Staff trim our model submarine at the poolside by adding or removing small weights, and this is the weight. Seven are fitted to the one boat we build each year, and there must be room for thirteen in a stack of 20 mm. One should weigh about 5 g, so that the steps are fine enough.

They stack along the boat, under its ballast tank. Coordinates are (port, up) from the hull's axis:
- tank: 34 mm outside, centred at (0, 4);
- a fixed 5 mm tube at (0, −22), which can't be taken out for this job;
- two M3 screws at (±14, −14.5) hold the stack to a carrier that slides along the tube;
- the rack slides through a 54 mm ring.

The stack must not swing round the tube. The space is dry, but wet hands will touch the plates.

Steel puts the weight in little room, and sheet 1.5 mm thick makes thirteen plates 19.5 mm. Laser cutting gives the whole outline at once; zinc plating is for the wet hands.

The plate is a crescent between hull and tank. Its outer radius of 26.3 mm passes the ring with 0.7 mm to spare, and its top ends lie 10 mm below the axis. The upper edge follows the tank at a radius of 17.4 mm, 0.4 mm clear of it, so the tank itself stops the stack from swinging.

A slot 5.4 mm wide opens upward from the tube's place. With the two screws out, the plate goes over the tube from below and nothing else comes apart. Under the slot 1.6 mm of steel joins the two halves. The screw holes are 3.4 mm.

About 450 mm² remain: 450 × 1.5 × 0.00785 = 5.3 g.

CAD program (CadQuery, mm):

```python
"""Trim plate."""

import cadquery as cq

CLEARANCE_HOLE = {2: 2.2, 2.5: 2.9, 3: 3.4, 4: 4.2}
RIB_D = 53.6
TANK_Z = 4
KEEL_ROD_Z = -22  # height of the fixed tube
TRIM_R = 26.3
TRIM_TOP = -10
TRIM_PLAY = 0.4
TRIM_CORNER = 1.5
TRIM_PLATE_T = 1.5
TRIM_SLOT = 5.4
TRIM_SCREWS = ((-14, -14.5), (14, -14.5))
TANK_D = 34


def trim_outline(thickness):
    """Seen from the bow: it passes the ring, and cups the tank so that it can't swing round the tube."""
    return (
        cq.Workplane("XY")
        .circle(TRIM_R)
        .extrude(thickness)
        .pushPoints([(0, TRIM_TOP + RIB_D / 2)])
        .rect(RIB_D, RIB_D)
        .cutBlind(thickness)
        .pushPoints([(0, TANK_Z)])
        .circle(TANK_D / 2 + TRIM_PLAY)
        .cutBlind(thickness)
        .edges("|Z")
        .edges(">Y")
        .fillet(TRIM_CORNER)
    )


plate = (
    trim_outline(TRIM_PLATE_T)
    .pushPoints([(0, KEEL_ROD_Z / 2)])
    .slot2D(-KEEL_ROD_Z + TRIM_SLOT, TRIM_SLOT, 90)  # it goes over the tube from below
    .cutBlind(TRIM_PLATE_T)
    .pushPoints(TRIM_SCREWS)
    .circle(CLEARANCE_HOLE[3] / 2)
    .cutBlind(TRIM_PLATE_T)
)

result = plate
```
